- Spreads the heat of four electric heater tubes into a forced air stream.
- Tubes: 16 mm outside, 2.5 kW each, heated over 508 of their length. All four switch together.
- Tube centres from the pack's middle, as (along the flow, up): (−36, 9), (−12, −27), (12, 27), (36, −9).
- The pack slides endways through a window 142 along the flow and 84 high, into a duct 560 wide. The next pack is 88 above.
- Air: about 0.15 m³/s for each pack, entering at up to 45 °C.
- Tubes run near 450 °C and cool fully after each test. Heat contact must not depend on a press fit.
- The tubes are filled, swaged to size and tested before they go in, and slide in by hand. Their ends are sealed last, after the fins are fixed.
- 840 packs a year.

Ten kilowatts needs far more surface than four tubes have. I use 99 fins, each 112 × 82, at a pitch of 5.5. Less the tube holes, both faces add up to 1.66 m², so the flux is 6 kW/m². At about 30 W/m²K the fins then run some 200 K above the air.

A year's packs take 83,000 fins, which pays for a press tool. DC01 strip, 0.25 thick, draws well into collars that reach the next fin and so set the pitch. Two folded tabs, 40 wide, lock the fins together at top and bottom, parallel to the flow.

The collars' bore is 16.15, which lets a 16 mm tube slide in by hand. Braze fills the gap, so contact survives heating and cooling. Nickel plating protects the steel. The stack is 539 long, covers the whole heated length and clears the window by 1 above and below.

The model, in FreeCAD:

```python
"""Fin pack. x runs along the flow and y up, both from the pack's middle; z runs along the tubes, from one end of the stack."""

import FreeCAD as App
import Part
from FreeCAD import Vector


def both(v):
    return [-v, v]


def row(count, pitch, middle=0):
    return [middle + (k - (count - 1) / 2) * pitch for k in range(count)]


TUBE_STEP = 24
TUBES = 4
TUBE_LANE, TUBE_LANES = 18, (2, 0, 3, 1)  # from the front, each tube of a pack takes a lane of its own, out of the hot wake of those ahead
FIN_T, FIN_PITCH, FINS, FIN_PLAY = 0.25, 5.5, 99, 0.15  # the plated stack slides onto its sheaths by hand, and the braze fills the gap of 0.07
FIN_STACK = (FINS - 1) * FIN_PITCH + FIN_T
FIN_LENGTH, FIN_H, FIN_TAB = 112, 82, 40
SHEATH_D = 16


def slab(w, h, start, end, at=(0, 0)):
    """A box centred on a spot, between two levels."""
    x, y = at
    return Part.makeBox(w, h, end - start, Vector(x - w / 2, y - h / 2, start))


def discs(d, start, end, at):
    return [Part.makeCylinder(d / 2, end - start, Vector(x, y, start)) for x, y in at]


def tube_spots():
    """Staggered over four lanes."""
    zs = [row(TUBES, TUBE_LANE)[k] for k in TUBE_LANES]
    return list(zip(row(TUBES, TUBE_STEP), zs))


spots = tube_spots()

bore = SHEATH_D + FIN_PLAY
tabs = [slab(FIN_TAB, FIN_T, 0, FIN_STACK, (0, y)) for y in both((FIN_H - FIN_T) / 2)]
collars = discs(bore + 2 * FIN_T, 0, FIN_STACK, spots)
fins = [slab(FIN_LENGTH, FIN_H, k * FIN_PITCH, k * FIN_PITCH + FIN_T) for k in range(FINS)]

stack = tabs[0].multiFuse(tabs[1:] + collars + fins).removeSplitter()
stack = stack.cut(discs(bore, 0, FIN_STACK, spots))

result = stack
Part.show(result)
```
